Needed: 100 upper decks a year for a racing quadcopter. The deck closes the body and carries the battery. Positions are in mm from the centre between the motors, y towards the tail.
- It rests on eight M3 posts at (±15, −57.5), (±15, ±22.5) and (±12.5, 65). The screw heads are 5.7 across.
- A 150 g battery, 30 wide, lies over the middle, on a strap 25 wide and 1.5 thick. At full thrust it presses with 8 N.
- Propellers of 50.8 radius turn about (±71.5, ±54.5) at any height beside the deck.
- The tilted camera looks up through the deck. Its line of sight crosses at (0, −54.5); keep 10 clear around it, open to the nose.
- The level camera passes 0.3 below the deck.
- An antenna socket with 1/4-36 thread goes at the tail, and leads and cable ties need openings.
- Stored at up to 60 °C.

Nothing may hang below this deck over the camera, so it is a flat plate of one thickness, printed flat in PETG, which keeps its shape at 60 °C.

The battery is the load that the 2 mm must carry. Over the 45 mm between the middle posts, 8 N gives at most 90 N mm; on the 21 mm of width left between the strap slots that is about 6 MPa. The slots are 32 x 1.8 mm. The strap wraps the plate between them, so the 2.4 mm strips outside carry none of its pull.

The outline follows the posts. At the nose it is a 3.6 mm radius round each screw, which leaves 2.1 mm to the propellers. Between these two ends a cut-out of 10.8 mm radius opens the camera's view.

A large oval behind it passes the battery lead. The tail is rounded about a 6.5 mm hole for the antenna socket. Two keyholes have 1 mm slits to the edge, so a thin lead slips in from the side.

The model, in CadQuery:

```python
"""Top plate."""

import math
import cadquery as cq

M3_CLEAR = 3.4
NOSE_POST, FRONT_POST, REAR_POST, TAIL_POST = (15, -57.5), (15, -22.5), (15, 22.5), (12.5, 65)
POSTS = [(side * x, y) for x, y in (NOSE_POST, FRONT_POST, REAR_POST, TAIL_POST) for side in (-1, 1)]
TOP_T = 2
FORK_Y, FORK_R = -54.5, 10.8  # the cut-out that the tilted camera looks through
TOP_ARCS = [(*NOSE_POST, 3.6), (8.3, -41.5, 10), (26.7, -33, -10), (4.7, -18, 15), (-80.3, 10, 100), (44, 52.5, -30), (*TAIL_POST, 3.4), (10, 72.5, -4)]
ANTENNA_Y, ANTENNA_HOLE_D, TAIL_R = 67.5, 6.5, 7  # the hole takes an SMA bulkhead socket, 1/4-36
OVAL_Y, OVAL_L, OVAL_W = -28.2, 16.5, 9
WINDOW_Y, WINDOW_PITCH, WINDOW_L, WINDOW_W, WINDOW_R = 23.7, 23.3, 13.4, 4.6, 1.8
TOP_SLOTS = [
    (14.5, -46, 5.5, 1.8, 0),  # cable ties at the fork
    (9, -25, 7.5, 2, 0),  # cable ties beside the oval
    (16.4, 0, 32, 1.8, 0),  # battery strap; it wraps the middle of the plate, so the thin rails outside carry none of its pull
    (7.1, 8, 16.6, 2.6, 0),  # ties for the receiver
    (7.1, 31, 16.6, 2.6, 0),  # ties for the video transmitter
    (11.9, 41, 7.5, 1.8, 10),  # ties along the tail's edge
    (4, 61, 5.5, 2.2, 0),  # tie for the antenna lead
]
AERIAL_HOLE, AERIAL_HOLE_D = (12.8, -34.3), 2
KEYHOLES, KEYHOLE_D, KEYHOLE_SLIT = [(-13.2, 31.8), (9.3, 51.7)], 4.4, 1  # a thin aerial lead is slipped in from the edge


def other_side(arcs):
    return [(-x, y, r) for x, y, r in reversed(arcs)]


def outline(arcs):
    """The closed wire of an anticlockwise row of arcs and the tangents between them."""

    def on(arc, heading):
        x, y, r = arc
        return x + r * math.sin(heading), y - r * math.cos(heading)

    pairs = list(zip(arcs, arcs[1:] + arcs[:1]))
    headings = [math.atan2(b[1] - a[1], b[0] - a[0]) + math.asin((a[2] - b[2]) / math.dist(a[:2], b[:2])) for a, b in pairs]
    wire = cq.Workplane("XY").moveTo(*on(arcs[0], headings[-1]))
    for (arc, following), arrive, leave in zip(pairs, headings[-1:] + headings, headings):
        turn = (leave - arrive) % math.copysign(2 * math.pi, arc[2])  # left on positive radii, right on negative ones
        wire = wire.threePointArc(on(arc, arrive + turn / 2), on(arc, leave)).lineTo(*on(following, leave))
    return wire.close()


plate = outline([(0, FORK_Y, -FORK_R), *TOP_ARCS, (0, ANTENNA_Y, TAIL_R), *other_side(TOP_ARCS)]).extrude(TOP_T)

plate = plate.pushPoints([(0, OVAL_Y)]).slot2D(OVAL_L, OVAL_W, 90).cutBlind(TOP_T)

windows = (
    cq.Workplane("XY")
    .pushPoints([(0, WINDOW_Y + i * WINDOW_PITCH) for i in (-1, 0, 1)])
    .rect(WINDOW_W, WINDOW_L)
    .extrude(TOP_T)
    .edges("|Z")
    .fillet(WINDOW_R)
)
plate = plate.cut(windows)

for x, y, length, width, lean in TOP_SLOTS:
    for side in (-1, 1):
        plate = plate.pushPoints([(side * x, y)]).slot2D(length, width, 90 + side * lean).cutBlind(TOP_T)

for x, y in KEYHOLES:
    plate = plate.pushPoints([(x, y)]).circle(KEYHOLE_D / 2).cutBlind(TOP_T)
    plate = plate.pushPoints([(x + math.copysign(KEYHOLE_D, x), y)]).rect(2 * KEYHOLE_D, KEYHOLE_SLIT).cutBlind(TOP_T)

result = (
    plate.pushPoints(POSTS)
    .circle(M3_CLEAR / 2)
    .cutBlind(TOP_T)
    .pushPoints([(0, ANTENNA_Y)])
    .circle(ANTENNA_HOLE_D / 2)
    .cutBlind(TOP_T)
    .pushPoints([(side * AERIAL_HOLE[0], AERIAL_HOLE[1]) for side in (-1, 1)])
    .circle(AERIAL_HOLE_D / 2)
    .cutBlind(TOP_T)
)
```
